A spinning disc under a drone's rotor breaks pesticide into droplets. This part covers the disc from above and lets the liquid through to it. Datum: the centre of the motor body's flat underside; depths run downward.

- The body is 44 mm across. It has three M3 threads on an 18.5 mm radius at 60°, 180° and 300°.
- Liquid drops from a 4 mm channel at the same radius, at 0°, and must fall freely into the disc.
- The disc's motor, 30 mm across, sticks out 11 mm below the body.
- The disc is 80 mm across and spins at up to 15,000 rpm. Its ribs, near the edge, reach up to 24.5 mm deep and its hub to 23 mm. The droplets leave its edge sideways, unhindered.
- The propeller's wash reaches 23 m/s.
- Strong farm chemicals, daily washing, knocks from stubble.
- 2,000 a year.

Droplets must leave sideways, so the cover may reach down only to the disc. Its edge ends 20 mm deep, 4.5 mm above the disc's ribs. At 92 mm across it overhangs the disc by 6 mm all round.

It is acetal, which takes knocks and absorbs little water. At 2,000 a year a mould pays. The shape opens downward like a bowl, so two mould halves part along the axis without slides.

The middle is a flat plate 2.2 mm thick, screwed against the body. It has a 30.5 mm opening for the motor, a 4.6 mm one under the liquid's channel and three of 3.5 mm for the screws. All are formed by the mould, with a little draft, so nothing is drilled.

Eighteen ribs on the sloping outside stiffen the thin bowl against knocks. They are 1.4 mm thick at the top, but their draft widens them to as much as 1.9 mm at the foot, close to the wall's 2.2 mm. Slight sink marks may therefore show inside the bowl, where they do no harm. They end level with the plate, so none stands above the body's seat.

CAD program (CadQuery, mm):

```python
"""Atomiser head. The ribbed shroud over the disc. z points up, and the datum, the body's underside, lies at z = -211."""

from math import cos, radians, sin, tan
import cadquery as cq

CLEAR = {3: 3.4, 4: 4.5, 5: 5.5, 6: 6.6, 8: 9.0}
DRAFT = 1
HEAD_D, HEAD_WALL, HEAD_FLOOR, SHROUD_D, SHROUD_Z, SHROUD_RIBS = 44, 2.2, -211, 92, -231, 18
FEED_R = 18.5
FEED_D = 4
HEAD_SCREWS = (60, 180, 300)
SPIN_D = 30


def turned(profile):
    """A body of revolution about z through (radius, z)."""
    return cq.Workplane("XZ").polyline(profile).close().revolve(360, (0, 0, 0), (0, 1, 0))


def boss(x, y, d, z0, z1, lean=DRAFT):
    """A round boss or core pin, d across at z0, that narrows toward z1."""
    height = z1 - z0
    return cq.Solid.makeCone(d / 2, d / 2 - height * tan(radians(lean)), height, cq.Vector(x, y, z0), cq.Vector(0, 0, 1))


def polar(r, angle):
    return r * cos(radians(angle)), r * sin(radians(angle))


HEAD_R, HEAD_UNDER = HEAD_D / 2 + 0.35, HEAD_FLOOR - HEAD_WALL
HEAD_TOP_SIDE = [(HEAD_R, HEAD_FLOOR), (34, HEAD_FLOOR - 3), (SHROUD_D / 2 - 0.3, SHROUD_Z + 6), (SHROUD_D / 2, SHROUD_Z)]
HEAD_UNDERSIDE = [(SHROUD_D / 2 - HEAD_WALL, SHROUD_Z), (SHROUD_D / 2 - HEAD_WALL - 0.3, SHROUD_Z + 5), (33, HEAD_UNDER - 2.9), (HEAD_R, HEAD_UNDER)]


def head_openings():
    """For the motor, for the liquid, which falls through into the disc's well, and for the screws."""
    sizes = [(0, 0, SPIN_D + 0.5), (FEED_R, 0, FEED_D + 0.6), *[(*polar(FEED_R, a), CLEAR[3] + 0.1) for a in HEAD_SCREWS]]
    return [boss(*size, HEAD_UNDER - 1, HEAD_FLOOR + 1) for size in sizes]


def shroud_rib():
    """The rib along +x, thicker toward its foot, clear of the shroud's inside."""
    foot = SHROUD_Z + 6
    drop = HEAD_FLOOR - foot
    top_y, foot_y = 0.7, 0.7 + 0.02 * drop
    section = (
        cq.Workplane("YZ")
        .polyline([(-top_y, HEAD_FLOOR), (top_y, HEAD_FLOOR), (foot_y, foot), (-foot_y, foot)])
        .close()
        .extrude(SHROUD_D / 2)
    )
    side = (
        cq.Workplane("XZ")
        .polyline([(HEAD_R + 1, HEAD_FLOOR), (38, HEAD_FLOOR), (38 + drop / 2, foot), (HEAD_R + 1, foot)])
        .close()
        .extrude(5, both=True)
    )
    inside = turned([(0, SHROUD_Z), *[(r + 0.8, z + 0.8) for r, z in HEAD_UNDERSIDE], (0, HEAD_UNDER + 0.8)])
    return section.intersect(side).cut(inside)


result = turned([(0, HEAD_FLOOR), *HEAD_TOP_SIDE, *HEAD_UNDERSIDE, (0, HEAD_UNDER)])

rib = shroud_rib()
for a in range(0, 360, 360 // SHROUD_RIBS):
    result = result.union(rib.rotate((0, 0, 0), (0, 0, 1), a))

for opening in head_openings():
    result = result.cut(cq.Workplane(obj=opening))
```
